The cast-iron cylinder heads of our six-cylinder diesel would wear quickly where the valves strike. We want an insert to take the blows, one design for inlet and exhaust. There are twelve per engine, so 480 a year.

Heights are from the head's lower face, on the valve's axis.

- **Head:** a bore of 52 mm, 12 mm deep. The gas port, 38 mm in diameter, starts at its floor.
- **Valve, shut:** a 45° face, from 48 mm diameter at 4 mm height to 42 mm diameter at 7 mm.
- **Load:** firing pressure of 130 bar on the 48 mm valve. The valve closes 750 times a minute.

The exhaust side is swept by hot gas. The insert must stay in place, hot or cold, with nothing below it to hold it.

The insert takes a valve's blows and 130 bar, and only its own grip keeps it in the head. I turn a ring from D2 tool steel, harden it and grind the outside. D2 resists wear and keeps its hardness better than plain carbon steel when hot.

The outside is 52.08 mm for a 52 mm bore, so the ring is pressed in with 0.08 mm of interference. A chamfer at its leading edge, 1 mm long, guides it in.

The ring is 9 mm high and bears on the bore's floor. Its 45° cone runs from 50 to 38 mm diameter, wider than the valve's face at both edges, and ends at the port's own diameter without a step.

Firing pushes the valve up with 13 × π × 24² = 23.5 kN. The contact between 42 and 48 mm diameter has a projected area of 424 mm², which gives 55 MPa, low for hardened steel.

The part in FreeCAD (millimetres):

```python
"""Valve seat."""

import FreeCAD as App
import Part
from FreeCAD import Vector

PLAY = 0.08
PORT_D = 38
VALVE_D = 48
SEAT_Z = (3, 12)

d = VALVE_D

(low, top), outer, throat = SEAT_Z, (d + 4 + PLAY) / 2, PORT_D / 2
profile = Part.makePolygon([
    Vector(d / 2 + 1, 0, low),
    Vector(outer, 0, low),
    Vector(outer, 0, top - 1),
    Vector(outer - 0.5, 0, top),
    Vector(throat, 0, top),
    Vector(throat, 0, low + d / 2 + 1 - throat),  # 45 degrees
    Vector(d / 2 + 1, 0, low),
])

result = Part.Face(profile).revolve(Vector(0, 0, 0), Vector(0, 0, 1), 360)
Part.show(result)
```
